Behind a wafer pod's dock runs a guide bar, held by one post at each end, and people may tug it with 200 N in any horizontal direction, at worst right beside a post. The bar's axis lies 310 mm above the deck; its 9.9 mm end, tapped M5, butts on the post's inner face, which also stops the 18 mm neck of a turning roller, and 10 mm further out stands the head's side cheek, a 1.5 mm steel sheet 123 mm high. Each post is fitted after the head, from above, through a 10.75 × 21.5 mm opening in its roof, right beside the cheek, and stands on the 3 mm deck over a 5.5 mm hole; 80 are needed a year.

A post that drops through a finished roof has to be straight, so this is a plain 10 × 20 mm bar of 6061-T6, milled and anodised, with 0.75 mm of play on three sides of the opening and the cheek on the fourth. Its 20 mm side lies fore and aft.

- **Hold:** two M5 threads, 20 and 105 mm up, take screws through the cheek. Set far apart, they turn a tug into moderate forces: 200 × 290/85 = 680 N on the upper one, which gets the most.
- **Strength at the upper thread:** a forward tug gives 200 N × 205 mm over 656 mm³ = 62 MPa. Sideways, if one post took it all, it is 41,000/250 = 164 MPa, against about 275 at yield.
- **Foot:** a 4 mm hole, 12 deep, holds a dowel that stands loosely in the deck's hole. The post can follow its cheek, yet a sideways push cannot carry the foot away.
- **Top:** a 10 mm radius round the bar's 5.5 mm screw hole covers the roller's neck.

CAD program (build123d, mm):

```python
"""Rail post. Goes down through the fitted hood. Two screws pass a pull on the bar along the cheek, and a dowel in the deck takes a push from the side."""

import math
from build123d import *

BODY_TOP = 744
DECK_T = 3
HEAD_LOW = BODY_TOP + DECK_T
RAIL_Z = 1057
RAIL_POST = (10, 20)
RAIL_DOWEL = (4, 12)
RAIL_SCREW_HS = (20, 105)  # over the deck
CLEAR = {3: 3.4, 4: 4.5, 5: 5.5, 6: 6.6, 8: 9, 16: 17.5}
DRILL_ANGLE = 140
LEFT = (-1, 0, 0)
UP = (0, 0, 1)
CUT, ON_BASE = Mode.SUBTRACT, (Align.CENTER, Align.CENTER, Align.MIN)


def drill(d, depth, starts, way=UP):
    with Locations(*[Plane(Vector(start), z_dir=way) for start in starts]):
        Cylinder(d / 2, depth, align=ON_BASE, mode=CUT)


def turned(profile, start=(0, 0, 0), way=UP, mode=Mode.ADD):
    """Revolves a profile of (radius, height) about the axis through start."""
    across = Plane(start, z_dir=way).x_dir
    with BuildSketch(Plane(start, across, across.cross(Vector(way)))) as outline:
        Polygon(*profile, align=None)
    revolve(outline.sketch, Axis(start, way), mode=mode)


def drill_point(d):
    return d / 2 / math.tan(math.radians(DRILL_ANGLE / 2))


def blind_hole(d, depth, starts, way=UP):
    for start in starts:
        turned([(0, 0), (d / 2, 0), (d / 2, depth), (0, depth + drill_point(d))], Vector(start), way, CUT)


thick, wide = RAIL_POST
with BuildPart() as post:
    with BuildSketch(Plane.YZ):
        Rectangle(wide, RAIL_Z - HEAD_LOW, align=(Align.CENTER, Align.MIN))
        with Locations((0, RAIL_Z - HEAD_LOW)):
            Circle(wide / 2)
            Circle(CLEAR[5] / 2, mode=CUT)
    extrude(amount=thick / 2, both=True)
    drill(5, thick, [(thick / 2, 0, z) for z in RAIL_SCREW_HS], LEFT)
    blind_hole(*RAIL_DOWEL, [(0, 0)])

result = post.part
```
